Inside a grinding spindle that turns at up to 1000 rpm, two pairs of 7008 bearings stand with 232 mm between them. This part keeps their inner rings at that distance on the shaft. The bearing seats, over which it must slide, measure 40.01 mm. The rings' flat faces run from 42 to 49.1 mm in diameter, and the housing around them is bored to 58 mm. A lock nut squeezes the row of rings with a force taken as 5 kN. Grease is the only fluid present. Forty spindles are built each year.

End faces that are out of parallel would tilt the bearing rings and bend the shaft, so squareness matters more here than strength. The part is a plain sleeve of C45, turned from tube, honed in the bore and ground on both faces.

Its bore of 40.05 mm passes the seats with 0.04 mm of clearance, close enough to keep it centred. The outside is 48 mm, just inside the rings' 49.1 mm shoulder, and leaves 5 mm to the housing all round. The rings bear on it from 42 to 48 mm, an area of 424 mm², so 5 kN gives 12 MPa. Over 232 mm the sleeve shortens by 5000 x 232/(550 x 210,000) = 0.01 mm, which the lock nut takes up. It has no slots or cross holes, so it needs no balancing features.

CAD program (build123d, mm):

```python
"""Work spacer."""

from build123d import *

JOURNAL = 40
BEARING_B = 15
SPACER_D, SPACER_BORE = 48, JOURNAL + 0.05
COLLAR_S = -4
NOSE_PAIR_S = COLLAR_S - BEARING_B
WORK_HEAD_L = 296
CUT = Mode.SUBTRACT


def boss(d, z0, z1, at=((0, 0),), mode=Mode.ADD):
    with Locations(*[(x, y, (z0 + z1) / 2) for x, y in at]):
        Cylinder(d / 2, abs(z1 - z0), mode=mode)


def bore(d, z0, z1, at=((0, 0),)):
    boss(d, z0, z1, at, CUT)


def spacer_length(head_length):
    return head_length + NOSE_PAIR_S - 3 * BEARING_B


od = SPACER_D
inner = SPACER_BORE
t = spacer_length(WORK_HEAD_L)
hole = 0
holes = ()

with BuildPart() as ring:
    with BuildSketch():
        Circle(od / 2)
        Circle(inner / 2, mode=CUT)
    extrude(amount=t)
    if holes:
        bore(hole, 0, t, holes)

result = ring.part
```
